A milling accessory has a body that tilts between two lugs of its base. This shaft is the hinge, and it also centres the tilt scale.

Positions run along the shaft from the outer face of the tall lug. All bores are 11 mm.

- Tall lug: 0 to 15 mm. The 2 mm scale lies outside it, from 0 to -2.
- Body: two knuckles, 15 to 32 and 98 to 114.5 mm.
- Low lug: 116 to 126 mm. An M5 set screw comes in from the side at 122 mm and must hold the shaft against turning and sliding.
- The body swings 91 degrees by hand, now and then.
- The tilt clamp grips 28 mm from the shaft. Holding 30 N m there pushes 30 / 0.028 = 1,070 N across the shaft at 15 mm. The cut adds 200 N.
- A clamp lever sweeps past the scale, so nothing may stand more than 3 mm beyond it.
- It must come out again for service, after years of oil and swarf.
- Quantity: 1,500 a year.

The shaft needs a smooth running surface through five bores and one place for a screw to hold it. That is a plain turned bar, in C45 steel.

It measures 10.96 mm, which leaves 0.04 mm in the 11 mm bores: free to swing, with little shake. Shear is low: 1,270 N over 94 mm² is 13 MPa, so the steel needs no hardening.

At 129 mm long it ends flush with the scale's outer face, where the lever passes freely.

Near the other end a neck is turned to 10 mm diameter and 6 mm wide, under the 5 mm set screw. The screw's mark then lies below the running diameter, and its burr does not jam the shaft in the lug when it is drawn out. The neck's shoulders also keep the shaft from sliding away if the screw works slightly loose. Both ends have 0.5 mm chamfers to lead them through the bores.

The model, in CadQuery:

```python
"""Pivot shaft, along Z. Z = 0 is the end at the low lug, 127 mm from the tall lug's outer face; Z rises towards the scale."""

import cadquery as cq

PLAY = 0.04
EDGE = 0.5
BASE_LEFT = -62
BASE_RIGHT = 65
PIVOT_D = 11
LUG_T = 10
SCALE_T = 2
PIVOT_L, PIVOT_NECK = BASE_RIGHT + SCALE_T - BASE_LEFT, 10

neck = (
    cq.Workplane("XY", origin=(0, 0, 2))
    .circle(PIVOT_D / 2)
    .circle(PIVOT_NECK / 2)
    .extrude(LUG_T - 4)
)

result = (
    cq.Workplane("XY")
    .circle((PIVOT_D - PLAY) / 2)
    .extrude(PIVOT_L)
    .faces("<Z or >Z")
    .edges()
    .chamfer(EDGE)
    .cut(neck)
)
```
